This base carries two steel clamping modules on a milling table. Datum: centre of the underside, X lengthwise, Z up.

- Module seats at Z 70, centred at X ±100. Each module covers 144 mm along X and 138.5 mm across.
- Per module: four M12 screws on a 50 mm square, reaching 25 mm below the seat; two 10 m6 dowels, 50 mm either side of centre along X, pressed in 20 mm.
- Coolant falls through a 40 mm bore at each module's centre and must leave at the rear.
- Underneath, at X ±100: centring studs with a 25 mm seat, 5 mm long, and M12.
- Table clamps with noses 13 mm high reach in 18 mm and rest at Z 10, anywhere within 120 mm of X 0 on both long sides.
- The operator probes the centre at X 0 and fits M10 and M12 work stops around it.
- Load per module: 25 kN lift, 10 kN sideways.
- At most 400 x 165 mm and 11 kg.
- 300 a year.

The mass limit settles the material. The block's volume is about 3.3 dm³: 26 kg in steel, 9.2 kg in aluminium 7075-T6. It is milled from plate in two set-ups, foot first. Both seats and all their holes are cut in the second, so they share one reference. A 1 mm chamfered step at 30 mm height hides where the set-ups meet.

The threads for the module screws are 28 mm deep, so the screws engage over 25 mm, about twice their diameter, as aluminium threads need. Dowel holes are 9.98 mm for a press fit and 21 mm deep.

Clamps may stand anywhere along 240 mm, so each long side has one pocket, 310 mm long, 15 mm high and 20 mm deep, over a 10 mm ledge. Its ends keep the cutter's 30 mm radius.

From under each module's centre a round gutter runs to the rear. It starts 4 mm deep and falls 4°, between the module's screws. An 18 H7 bore marks the centre for the probe.

Around this bore are eight M10 holes for work stops, 25 mm apart along Y but only 20 mm along X. At X ±25, the two at Y 0 would reach out to X ±30, but the modules begin at X ±28 and would cover them by 2 mm. All six outer holes therefore stand at X ±20, where they clear the modules by 3 mm.

The model, in CadQuery:

```python
"""Console."""

from math import radians, tan
import cadquery as cq

CONSOLE_L, CONSOLE_W, CONSOLE_H = 347, 147, 70
FOOT_H, CORNER_R = 30, 10
EDGE = 1  # chamfers, and the step from the foot to the upper part
PITCH = 200  # +-0.01: within their dowels' play, the modules are set with a master gauge in their centre bores and then screwed down
POCKET_L, POCKET_Z, POCKET_H = 310, 10, 15  # takes the table clamps
POCKET_DEPTH = 20
POCKET_R, LIP_R = 30, 10  # pocket and lip chamfer run out at their cutters' radii
CENTRE_D, CENTRE_DEPTH = 18, 20  # centring bore, H7
GRID_X, GRID_Y = 20, 25  # closer along X, to clear the modules
GRID_THREAD, GRID_DEPTH = 10, 20  # ISO 261 M10 for stops and fixtures
SIDE_HOLE_Y = 50
BOLT_DEPTH = 28  # of each ISO 261 M12 thread
LOCATOR_D, LOCATOR_DEPTH = 25, 6  # H7 seats with M12, for centring studs underneath
DRAIN_D, DRAIN_DEPTH, DRAIN_FALL = 19.05, 4, 4  # round gutter from under each module's centre bore, 4 degrees down to the rear
BOLT_SQUARE = 50
BREAK = 0.5  # chamfer at edges and mouths
BOLT_D = 12
DOWEL_L = 30
DOWEL_PROUD = 10
DOWEL_X = 50
DOWEL_HOLE = 9.98  # press fit in the console
THREADS = {5: (4.2, 0.8), 10: (8.5, 1.5), 12: (10.2, 1.75)}  # tap drill, pitch
DRILL_POINT = 140
TAP_ROOM = 3  # pitches of drilled hole under a blind thread
REAM_ROOM, REAM_STOCK = 2, 0.2  # the drill is so much deeper and smaller than the reamer
MODULES = [-PITCH / 2, PITCH / 2]
BOLTS = [(i * BOLT_SQUARE / 2, j * BOLT_SQUARE / 2) for i, j in ((-1, -1), (1, -1), (1, 1), (-1, 1))]
MODULE_BOLTS = [(m + x, y) for m in MODULES for x, y in BOLTS]
DOWELS = [(m + x, 0) for m in MODULES for x in (-DOWEL_X, DOWEL_X)]
DOWEL_DEPTH = DOWEL_L - DOWEL_PROUD + 1
LOCATORS = [(m, 0) for m in MODULES]
GRID_HOLES = [(i * GRID_X, j * GRID_Y) for i in (-1, 0, 1) for j in (-1, 0, 1) if i or j]
SIDE_HOLES = [(0, -SIDE_HOLE_Y), (0, SIDE_HOLE_Y)]
POCKET_Y = CONSOLE_W / 2 - POCKET_DEPTH + POCKET_R  # centres of the pocket's end arcs
POCKET_X = POCKET_L / 2 - (POCKET_DEPTH * (2 * POCKET_R - POCKET_DEPTH)) ** 0.5
LIP_Y = CONSOLE_W / 2 - EDGE + LIP_R
LIP_X = POCKET_L / 2 - (EDGE * (2 * LIP_R - EDGE)) ** 0.5 - BREAK


def hole(*steps, lead=BREAK, point=False):
    """The room of a hole below z = 0: (diameter, depth) steps, a chamfered mouth, a flat or pointed end."""
    r = steps[0][0] / 2
    outline, top = [(0, 0)] + [(r + lead, 0)] * bool(lead), lead
    for d, depth in steps:
        outline += [(d / 2, -top), (d / 2, -depth)]
        top = depth
    tip = steps[-1][0] / 2 / tan(radians(DRILL_POINT / 2)) if point else 0
    outline.append((0, -top - tip))
    return cq.Workplane("XZ").polyline(outline).close().revolve(360, (0, 0), (0, 1))


def tapped(d, depth, *above):
    """A blind thread, under any wider steps."""
    core, pitch = THREADS[d]
    return hole(*above, (d, depth), (core, depth + TAP_ROOM * pitch), lead=BREAK if above else 0, point=True)


def reamed(d, depth):
    """A blind reamed hole."""
    return hole((d, depth), (round(d) - REAM_STOCK, depth + REAM_ROOM), point=True)


def flute(d, length):
    """The room of a round groove along z, with a ball end at the origin."""
    return (
        cq.Workplane("XZ")
        .moveTo(0, -d / 2)
        .lineTo(0, length)
        .lineTo(d / 2, length)
        .lineTo(d / 2, 0)
        .tangentArcPoint((0, -d / 2), relative=False)
        .close()
        .revolve(360, (0, 0), (0, 1))
    )


top = cq.Workplane("XY", origin=(0, 0, CONSOLE_H))
under = cq.Workplane("XY").workplane(invert=True)

console = (
    cq.Workplane("XY")
    .box(CONSOLE_L, CONSOLE_W, FOOT_H, centered=(True, True, False))
    .edges("|Z")
    .fillet(CORNER_R)
    .faces("|Z")
    .edges()
    .chamfer(EDGE)
    .faces(">Z")
    .wires()
    .toPending()
    .extrude(CONSOLE_H - FOOT_H)
    .faces(">Z")
    .edges()
    .chamfer(EDGE)
)

# clamp pockets
pockets = (
    cq.Workplane("XY", origin=(0, 0, POCKET_Z))
    .pushPoints([(0, -POCKET_Y), (0, POCKET_Y)])
    .slot2D(2 * (POCKET_X + POCKET_R), 2 * POCKET_R)
    .extrude(POCKET_H)
)
# chamfers on their lips
lips = (
    cq.Workplane("XY", origin=(0, 0, POCKET_Z - 2 * EDGE))
    .pushPoints([(0, -LIP_Y), (0, LIP_Y)])
    .slot2D(2 * (LIP_X + LIP_R), 2 * LIP_R)
    .extrude(POCKET_H)
    .faces("<Z")
    .edges()
    .chamfer(2 * EDGE)
)
console = console.cut(pockets).cut(lips)

drain = flute(DRAIN_D, CONSOLE_W).rotate((0, 0, 0), (1, 0, 0), -90 - DRAIN_FALL)
for room, face, places in (
    (tapped(BOLT_D, BOLT_DEPTH), top, MODULE_BOLTS + SIDE_HOLES),
    (tapped(GRID_THREAD, GRID_DEPTH), top, GRID_HOLES),
    (reamed(DOWEL_HOLE, DOWEL_DEPTH), top, DOWELS),
    (hole((CENTRE_D, CENTRE_DEPTH)), top, [(0, 0)]),
    (drain, top.workplane(offset=DRAIN_D / 2 - DRAIN_DEPTH), LOCATORS),
    (tapped(BOLT_D, BOLT_DEPTH, (LOCATOR_D, LOCATOR_DEPTH)), under, LOCATORS),
):
    console = console.cut(face.pushPoints(places).eachpoint(lambda loc: room.val().moved(loc), True))

result = console
```
